Cables rise from the robot's base to its turret through the middle of a greased drive. This part keeps grease and cables apart. It goes in after the drive, from below. Heights count up from the underside of the base's deck.

- Deck: 65 mm bore, 20 mm deep. Its lower mouth has a seat for a 65 × 2 O-ring, 70.4 mm across. Three M5 threads lie on an 80 mm circle; other screws' heads begin at 54 mm radius.
- Drive sleeve: 67 mm bore, ends at 135 mm, turns at up to 950 rpm.
- Turret: a lip seal for a 65 mm shaft sits from 136 to 143 mm. The turret's floor ends at 146 mm, with a 71 mm hole, and swings 165° each way.

The cables need 50 mm clear and must not rub on the turning floor. There is no other load. 300 a year.

A lip seal needs a hard, smooth, round track, so this is a C45 tube, turned from hollow bar. Its outside is ground to 64.96 mm, and its upper end is induction-hardened where the seal runs.

The bore is 57 mm, which leaves a 4 mm wall and more than the 50 mm that the cables need. The drive sleeve turns with 1 mm of air all round.

At the foot a flange, 92 mm across and 5 mm thick, closes the O-ring's seat. It has three 5.5 mm holes on the 80 mm circle, and ends 8 mm short of the neighbouring screw heads.

The tube is pushed up through the seal from below. Its top therefore has a cone that rises 2 mm in radius over 5 mm, so the lip isn't turned over. It ends at 152 mm, 6 mm above the turret's floor, and keeps the cables off that moving edge. But the cables twist inside the tube, which stands still, and an edge that is only broken by 0.4 mm can chafe them. Both ends of the bore are therefore rounded to a smooth 1.5 mm radius. At the top the cone leaves 2 mm of wall, so the radius fits with 0.5 mm to spare.

The part in CadQuery (millimetres):

```python
"""J1 cable tube. Here z counts up from the underside of the base, so the deck's underside is at z = 140."""

import cadquery as cq

SLIP = 0.04
EDGE = 0.4
SEAL_LEAD = (2, 5)  # rise and length of the cone that leads a shaft into a lip seal, DIN 3760
CLEAR = {3: 3.4, 4: 4.5, 5: 5.5, 6: 6.6, 8: 9, 10: 11, 12: 13.5, 14: 15.5, 16: 18}
DECK_UNDER = 140
J1_TUBE = 65
J1_MOTOR_SEAT = 286

J1_TUBE_TOP = J1_MOTOR_SEAT + 6
J1_TUBE_ROUND = 1.5  # smooth radius at both ends of the bore, where the cables twist against it

bottom = DECK_UNDER - 5
flange_r = 92 / 2
tube_r = (J1_TUBE - SLIP) / 2
bore_r = 57 / 2
rise, long = SEAL_LEAD

tube = (
    cq.Workplane("XZ")
    .polyline([
        (bore_r, bottom),
        (flange_r - EDGE, bottom),
        (flange_r, bottom + EDGE),
        (flange_r, DECK_UNDER - EDGE),
        (flange_r - EDGE, DECK_UNDER),
        (tube_r, DECK_UNDER),
        (tube_r, J1_TUBE_TOP - long),
        (tube_r - rise, J1_TUBE_TOP),
        (bore_r, J1_TUBE_TOP),
    ])
    .close()
    .revolve(360, (0, 0), (0, 1))
    .edges(cq.selectors.RadiusNthSelector(0))
    .fillet(J1_TUBE_ROUND)
)

screw_holes = (
    cq.Workplane("XY", origin=(0, 0, bottom))
    .polarArray(80 / 2, 30, 360, 3)
    .circle(CLEAR[5] / 2)
    .extrude(5)
)

result = tube.cut(screw_holes)
```
